- Closes the rear of a robot's lower body and comes off for service with no cable undone. Distances across are from the middle, seen from behind; heights are above the floor.
- It lies on two slotted rails, centred 110 and 348 mm high, and takes M5 screws into slot nuts. The corner posts begin 260 mm either side, flush with the rails, and stay bare.
- A rubber bumper reaches up to 71.5 mm. A plate edge up to 368 mm must be covered. A scanner looks out from 375 mm.
- Three things on the frame stand out through it: a charging block, 40 × 120 mm with 6 mm corners, 205 left and 230 high; an isolator with a nut 31 mm across its corners, 205 right and 245 high; a switch with a 20 mm collar, 205 right and 195 high.
- 50 a year.

Nothing is mounted on the panel, so it can lift straight off over the three fittings. Each gets a window with room for a panel that is put back slightly askew. The charging block has 2 mm all round, so its window is 44 by 124 mm with 8 mm corners. The isolator has a 36 mm hole and the switch a 26 mm one.

The sheet is 520 mm wide, to fill the space between the posts, and runs from 72 to 369 mm. That clears the bumper by 0.5 mm, covers the plate's edge and stays 6 mm under the scanner's view.

It carries no load, so 1.9 mm 5052 is enough. Five M5 screws hold it: one near each corner, and one in the middle of the upper edge. It is laser-cut, chamfered 0.3 mm on both faces, since it is handled at every service, and anodised.

The part in build123d (millimetres):

```python
"""Lower rear panel. It lifts off over the isolator, the brake release and the charge block, which stay on the frame.
x runs across as seen from behind, y up from the panel's lower edge, which is 72 mm above the floor, and z outward."""

from build123d import *

SKIN = 1.9
CLEAR = {3: 3.4, 4: 4.5, 5: 5.5, 6: 6.6, 8: 9, 10: 11}
EDGE_BREAK = 0.3  # chamfer on the outline and the windows
PROFILE = 30
HALF = PROFILE / 2
END_RAIL = 520
LOWER_TOP = 363
BASE_RAIL_Z = 110
MID_RAIL_Z = LOWER_TOP - HALF
END_PANEL = END_RAIL
PANEL_R = 1.5
PANEL_SCREW = 15
LOWER_END_Z = (72, 369)
SERVICE_X = 205
SERVICE_Z = 230
SERVICE_ROOM = 2
ISOLATOR_Z = 245
ISOLATOR_WINDOW = 36
RELEASE_Z, RELEASE_WINDOW = 195, 26
CHARGE_BLOCK = (40, 120, 12)
CUT = Mode.SUBTRACT
SIDES = (-1, 1)


def pair(dx, x=0, y=0):
    return [(x + i * dx / 2, y) for i in SIDES]


def holes(d, points):
    with Locations(*points):
        Hole(d / 2)


def break_edges(part):
    """Chamfers the outline and the windows on both faces; the screw holes are cut afterwards and have no chamfer."""
    chamfer(part.faces().filter_by(Plane.XY).edges(), EDGE_BREAK)


def panel_holes(width, heights):
    return [(x, z) for z in heights for x, _ in pair(width - 2 * PANEL_SCREW)]


LOWER_END_SCREWS = panel_holes(END_PANEL, (BASE_RAIL_Z, MID_RAIL_Z)) + [(0, MID_RAIL_Z)]


def panel(width, heights, openings, window=None):
    """openings: diameter -> places, with heights above the floor."""
    bottom, top = heights
    with BuildPart() as part:
        with BuildSketch():
            RectangleRounded(width, top - bottom, PANEL_R, align=(Align.CENTER, Align.MIN))
            if window:
                with Locations((0, -bottom)):
                    add(window, mode=CUT)
        extrude(amount=SKIN)
        break_edges(part)
        for d, points in openings.items():
            holes(d, [(x, z - bottom) for x, z in points])
    return part.part


with BuildSketch() as window:
    with Locations((-SERVICE_X, SERVICE_Z)):
        RectangleRounded(CHARGE_BLOCK[0] + 2 * SERVICE_ROOM, CHARGE_BLOCK[1] + 2 * SERVICE_ROOM, 8)
    for d, z in ((ISOLATOR_WINDOW, ISOLATOR_Z), (RELEASE_WINDOW, RELEASE_Z)):
        with Locations((SERVICE_X, z)):
            Circle(d / 2)

result = panel(END_PANEL, LOWER_END_Z, {CLEAR[5]: LOWER_END_SCREWS}, window.sketch)
```
